A robot's gripper closes when a nut is drawn up inside its wrist. The screw that draws it is wanted here. Heights are from the wrist's pitch axis.
- Nut: brass, M6, threaded 24.5 mm deep. Its top travels from 21.4 mm below the axis (open) to 6.7 below (closed). It cannot turn.
- On the way the screw passes a 6.5 mm hole through the wrist shaft, which reaches 6 mm above and below the axis.
- Bush: 6 mm bore, from 6.5 to 10.5 mm above.
- Coupling: 6 mm bore from 10.6 mm up, with a 2 mm cross pin at 16 mm. The motor shaft's end comes down to 23 mm.
- Pull: up to 440 N; torque: up to 0.6 N·m.
- The grip must hold with the power off.
- Quantity: 300 a year.

To hold without power the thread must not run back. M6 with its 1 mm pitch has a lead angle of 3.4°, less than the friction angle of steel on brass.

The thread runs from 5 to 30 mm below the axis. With the gripper open, about 8 mm of it is still in the nut. With it closed, the nut's top stops 1.7 mm short of the thread's upper end.

Above that is a plain shank, ground to 5.96 mm to run in the bush. It ends 21 mm up, 2 mm short of the motor's shaft. A 2 mm cross hole at 16 mm takes the coupling's pin. This is the weakest section, with about 16 mm² left, and 440 N gives 27 MPa there.

The load is so low that free-cutting steel will do, and it threads cleanly. The part is turned with tailstock support and cross-drilled in a jig.

The model, in CadQuery:

```python
"""Lead screw."""

import cadquery as cq

LEAD_D = 6
LEAD_PLAY = 0.04
LEAD_TOP = 21
LEAD_END = -30
COUPLING_PIN_D, COUPLING_PIN_Z = 2, 16  # carries the torque, and the thrust of gripping

coupling_pin = (
    cq.Workplane("YZ", origin=(0, 0, COUPLING_PIN_Z))
    .circle(COUPLING_PIN_D / 2)
    .extrude(LEAD_D / 2, both=True)
)

result = (
    cq.Workplane("XY", origin=(0, 0, LEAD_END))
    .circle((LEAD_D - LEAD_PLAY) / 2)
    .extrude(LEAD_TOP - LEAD_END)
    .faces("<Z or >Z")
    .edges()
    .chamfer(0.7)
    .cut(coupling_pin)
)
```
